Please design the bracket that links a gantry to the moving end of its drag chain. We build 100 a year.

Origin: the middle of four M8 bolts on the level top of the beam's foot; x to the rear, y outward, z up from that surface.

- The bolts are at x = ±26, y = ±13. The foot reaches y = 30, where it spans x = ±50; the beam's end face stands at y = −30.
- The chain's end piece is 73 wide and centred at y = 140, between x = 107 and 147. Its top is at z = 28.5, with two M6 studs pointing up at x = 127, y = 120 and 160.
- The gantry's earth wire ends here on an M4 stud, and the current must pass on into the foot.

The chain pulls with up to 60 N along x, both ways, and hangs with about 30 N. It moves all day in metal dust.

Foot and chain lie at different heights, so the carrier is a Z: a foot plate, a riser and a shelf over the chain's end. Two bends in 3 mm S235 make it, after laser cutting.

The foot plate stops at y = −24, 6 mm short of the beam, and sweeps rearward as it goes outward. It leaves its support round the foot's rear corner, at x = 50, y = 30. The chain's end hangs 134 mm from there, and square to that line the plate is about 94 wide: 30 N × 134 mm / (94 × 3² / 6) = 29 MPa, far below the 235 MPa at which S235 yields.

The riser stands at y = 97.5, 6 mm inside the chain. The shelf's underside is at z = 28.5 and covers the chain's full width; the studs pass through 6.6 mm holes.

A 4 mm hole at x = 75, y = 68 takes a pressed-in earth stud. The piece is powder coated, with the seats of stud and bolts masked, and the underside too where it lies on the foot, so that metal touches metal.

The model, in CadQuery:

```python
"""Y chain carrier. About the middle of the left foot's bolts; x runs to the rear and y outward."""

import cadquery as cq
from cadquery.selectors import NearestToPointSelector

SIDES = (-1, 1)
STRIP = 3  # the sheet's thickness, and the inside radius of both bends
CLEAR = {3: 3.4, 4: 4.5, 5: 5.5, 6: 6.6, 8: 9, 10: 11}  # ISO 273 medium clearance holes
TUBE_H = 100
BEAM_Z = 1055
GANTRY_Y = 1628
FOOT_HALF = 50
FOOT_TOP = BEAM_Z - TUBE_H / 2
FOOT_BOLT_X = 965
FOOT_BOLTS = [(sx * 13, sy * 26) for sx in SIDES for sy in SIDES]
CHAIN_H = 35
CHAIN_W = 73
CHAIN_END = 40
CHAIN_HOLE = 20
Y_TRAY_X = -1105
Y_CHAIN_MOVING = (1735, 1016)
Y_CARRIER_STUD = (75, 68)


def outline(corners, t):
    """A flat plate of thickness t through corners (x, y) or (x, y, radius)."""
    plate = cq.Workplane("XY").polyline([c[:2] for c in corners]).close().extrude(t)
    for x, y, radius in [c for c in corners if len(c) == 3]:
        plate = plate.edges(NearestToPointSelector((x, y, t / 2))).fillet(radius)
    return plate


def chain_carrier(foot, riser_y, rise, x0, x1, end):
    """A Z of strip: its foot on z = 0, a riser from x0 to x1, and a shelf at the height rise over the chain's moving end."""
    front_y = riser_y - STRIP
    shelf_y = end[1] + CHAIN_W / 2
    top = rise + STRIP
    mid = (x0 + x1) / 2
    riser = (
        cq.Workplane("YZ")
        .workplane(offset=x0)
        .polyline([(front_y, 0), (riser_y, 0), (riser_y, rise), (shelf_y, rise), (shelf_y, top), (front_y, top)])
        .close()
        .extrude(x1 - x0)
    )
    return (
        outline([*foot, (x1, riser_y), (x0, riser_y)], STRIP)
        .union(riser)
        # insides of the two bends
        .edges(NearestToPointSelector((mid, front_y, STRIP)))
        .fillet(STRIP)
        .edges(NearestToPointSelector((mid, riser_y, rise)))
        .fillet(STRIP)
        # outsides of the two bends
        .edges(NearestToPointSelector((mid, riser_y, 0)))
        .fillet(2 * STRIP)
        .edges(NearestToPointSelector((mid, front_y, top)))
        .fillet(2 * STRIP)
        .faces(">Z")
        .workplane(origin=(0, 0, 0))
        .pushPoints([(end[0], end[1] + s * CHAIN_HOLE) for s in SIDES])
        .hole(CLEAR[6])
    )


end_y, end_z = Y_CHAIN_MOVING
end = (end_y + CHAIN_END / 2 - GANTRY_Y, -Y_TRAY_X - FOOT_BOLT_X)
riser_y, x1 = end[1] - CHAIN_W / 2 - 6, end[0] + CHAIN_END / 2
carrier = (
    chain_carrier(
        [(20, riser_y - 25, 10), (-FOOT_HALF, 24, 10), (-FOOT_HALF, -24, 6), (FOOT_HALF, -24, 10), (x1, riser_y - 25, 10)],
        riser_y, end_z + CHAIN_H / 2 - FOOT_TOP, 20, x1, end,
    )
    .faces(">Z")
    .workplane(origin=(0, 0, 0))
    .pushPoints([(y, x) for x, y in FOOT_BOLTS])
    .hole(CLEAR[8])
    .pushPoints([Y_CARRIER_STUD])
    .hole(4)
)

result = carrier
```
